Design the fixed centre of a small outrunner motor for a drone: it holds the stator and bearings and bolts the motor down. Heights are from the mounting face.

Four M3 screws come up from below at (±8, 0) and (0, ±9.5) through a 3 mm plate. Keep the foot within 13.5 mm of the axis, because the plate has air slots beyond that. The stator core has an 11 mm bore, is 10 mm high and stands at 7 mm. Its coils hang 2.2 mm below that. It will be bonded on.

A 3.99 mm shaft runs in two 4 x 9 x 4 mm ball bearings. Its retaining faces want the bearings' outer ends at 0 and 17 mm. The plate has four 6 mm holes 9.3 mm from the axis, at 45° and every 90° from there. The winding's leads, a 5 mm bundle, pass down the first in a rubber bush that lines plate and foot, and the coils need cooling air through the others.

Peak torque is 0.33 N·m, and the propeller pulls upward with 12.3 N. 1,800 a year.

Bearing seats and stator post must share one axis, so the base is turned from 6061-T6, with its holes milled afterwards.

The foot is 26 mm across and 3 mm thick, with four M3 threads right through. Above it a 12.4 mm step rises to 7 mm and forms the shoulder for the stator. The post is 10.96 mm, leaving 0.04 mm on the diameter for adhesive. Peak torque puts 60 N on that joint, or 0.17 MPa over its 344 mm².

Each end has a seat of 8.99 mm, 4 mm deep, a light press for the bearing. An 8 mm bore between them leaves a step that each bearing stops against. Their centres are 13 mm apart, as far as the 17 mm height allows. The seats are masked during anodising to keep their size.

Four 6 mm holes in the foot, 9.3 mm from the axis, stand over the plate's. Three let in air, and the one at 45° passes the leads in their bush.

CAD program (CadQuery, mm):

```python
"""Motor base."""

from math import cos, radians, sin
import cadquery as cq

BREAK = 0.4
FOOT_HOLES = [(8, 0), (0, 9.5), (-8, 0), (0, -9.5)]  # M3 motor foot, 16 x 19
FOOT_D, FOOT_T, FOOT_VENT_D, FOOT_VENT_R = 26, 3, 6, 9.3
FOOT_VENTS = [(FOOT_VENT_R * cos(radians(a)), FOOT_VENT_R * sin(radians(a))) for a in range(45, 360, 90)]  # the leads pass the first
BEARING_D = 9
BEARING_W = 4
BEARING_STEP_D = 8
BEARING_GRIP = 0.01
STATOR_H = 10
STATOR_BORE = 11
STATOR_Z = 7
STATOR_STEP_D = 12.4
STATOR_TOP = STATOR_Z + STATOR_H
BOND = 0.04


def half_section(points):
    """Half the section of a round piece, from (radius, z) points."""
    return cq.Workplane("XZ").polyline(points).close()


POST_D = STATOR_BORE - BOND
BASE_OUTSIDE = [
    (FOOT_D / 2 - BREAK, 0), (FOOT_D / 2, BREAK), (FOOT_D / 2, FOOT_T - BREAK), (FOOT_D / 2 - BREAK, FOOT_T), (STATOR_STEP_D / 2, FOOT_T),
    (STATOR_STEP_D / 2, STATOR_Z), (POST_D / 2, STATOR_Z), (POST_D / 2, STATOR_TOP - 0.3), (POST_D / 2 - 0.3, STATOR_TOP)]
SEAT_R = (BEARING_D - BEARING_GRIP) / 2
BEARING_SEAT = [(SEAT_R + 0.3, 0), (SEAT_R, 0.3), (SEAT_R, BEARING_W), (BEARING_STEP_D / 2, BEARING_W)]

base = (
    half_section(BASE_OUTSIDE + [(r, STATOR_TOP - z) for r, z in BEARING_SEAT] + BEARING_SEAT[::-1])
    .revolve(360, (0, 0, 0), (0, 1, 0))
)
foot_holes = cq.Workplane("XY").pushPoints(FOOT_HOLES).circle(3 / 2).extrude(STATOR_TOP)
foot_vents = cq.Workplane("XY").pushPoints(FOOT_VENTS).circle(FOOT_VENT_D / 2).extrude(STATOR_TOP)

result = base.cut(foot_holes).cut(foot_vents)
```
